On the inner side of each knee the drive's output is bare: screw heads, and a lead coming out of the shaft. Cover it with a part that turns with the shin.

Measured from the knee's centre, x outboard: the shin's hub is a disc of 40 mm radius with its inner face at x = −42. It has two M3 threads, 34 mm from the axis, at 30° above horizontal to front and back. Below, the hub runs into the shin's beam, 36 mm wide at z = −60, from y = −13 to y = 23 (y to the back). The 5 mm lead leaves the shaft, turns down at x = −47 and passes forward and down beside the beam, about y = −25 at z = −60.

The thigh's frame, x = −31, turns past through 130°. Thigh and shin covers leave a round opening of 133 mm about the axis. The knees may brush furniture. One part for left and right, please; 100 a year.

A shallow round cap fits the opening: 130 mm across, which leaves 1.5 mm all round. It runs from x = −59 to −32.5, so its rim also stays 1.5 mm off the thigh's frame as the knee bends.

It is printed in ABS with a 2.5 mm wall, then sanded and painted. The outer edge has an 18 mm radius, so it slides off what it brushes.

The inside of its face is at x = −56.5. The lead, 5 mm thick at x = −47, has 7 mm to spare there. At the bottom a gap 68 mm wide lets the beam and lead out; it starts 8 mm in from the face, so the face stays whole.

Two 10 mm pillars stand on the shin's hub, with wells for the M3 heads. The cap is the same front and back, so a half turn about the vertical makes it fit the other knee.

CAD program (build123d, mm):

```python
"""Knee ear. Over the knee's output, on the inner side."""

import math
from collections import namedtuple
from build123d import *

X = Vector(1, 0, 0)
CUT, KEEP = Mode.SUBTRACT, Mode.INTERSECT
CLEAR = {2: 2.4, 2.5: 2.9, 3: 3.4, 4: 4.5, 5: 5.5, 6: 6.6}
TAPPING_PILOT = 2.3
WALL = 2.5
RELIEF = 0.1  # a print is so much fuller where it isn't sanded: its bearing faces are drawn back
POST_D = 10
WELL_D = 6.4
WELL_FLOOR = 3
KNEE_D = 130
KNEE_EAR = (-59, -32.5)
SHIN_HUB = (-42, -32)
FAR = 600  # beyond every cover


def block(x=(-FAR, FAR), y=(-FAR, FAR), z=(-FAR, FAR)):
    """A box between the given faces."""
    return Solid.make_box(x[1] - x[0], y[1] - y[0], z[1] - z[0], Plane((x[0], y[0], z[0])))


def rod(d, start, way, length=FAR):
    """A cylinder from start along way."""
    return Solid.make_cylinder(d / 2, length, Plane(start, z_dir=way))


def drum(d, x0, x1, edges=(0, 0), y=0, z=0):
    """A barrel about a line along x, with an edge radius at each end."""
    solid = rod(d, (x0, y, z), X, x1 - x0)
    for k, r in zip((0, -1), edges):
        if r:
            solid = solid.fillet(r, solid.edges().filter_by(GeomType.CIRCLE).group_by(Axis.X)[k])
    return solid


def polar(r, angle):
    return r * math.cos(math.radians(angle)), r * math.sin(math.radians(angle))


Fix = namedtuple("Fix", "at way m reach", defaults=(3, FAR))  # a cover screw: where the cover bears, the way out through it, its thread, the pillar's length


def foot_of(fix):
    return Vector(fix.at) + fix.way * RELIEF


def shell(outer, rooms, wells=(), posts=(), keep=None):
    """The outer bodies less their rooms, with wells for screw heads and posts for tapping screws; keep is the side of a seam."""
    pillars = [rod(POST_D * f.m / 3, foot_of(f), f.way, f.reach) for f in (*wells, *posts)]
    with BuildPart() as cover:
        for solid in outer:
            add(solid)
        if keep:
            add(keep.fuse(*pillars) if pillars else keep, mode=KEEP)
        for room in rooms:
            add(room.cut(*pillars) if pillars else room, mode=CUT)
        bores = [rod(CLEAR[f.m], Vector(f.at) - f.way, f.way, WELL_FLOOR * f.m / 3 + 1).fuse(rod(WELL_D * f.m / 3 + 0.3 * (f.m < 3), Vector(f.at) + f.way * (WELL_FLOOR * f.m / 3 - RELIEF), f.way)) for f in wells]
        bores += [rod(TAPPING_PILOT, Vector(f.at) - f.way, f.way, 12) for f in posts]
        if bores:
            add(bores, mode=CUT)
    return cover.part


KNEE_EAR_WELLS = [Fix((SHIN_HUB[0], *polar(34, angle)), -X) for angle in (30, 150)]

x0, x1 = KNEE_EAR
with BuildPart() as ear:
    add(shell([drum(KNEE_D, x0, x1, (18, 0))], [drum(KNEE_D - 2 * WALL, x0 + WALL, x1 + 1, (16, 0))], KNEE_EAR_WELLS))
    add(block((x0 + 8, FAR), (-34, 34), (-FAR, -30)), mode=CUT)  # the beam and the cable pass here

result = ear.part
```
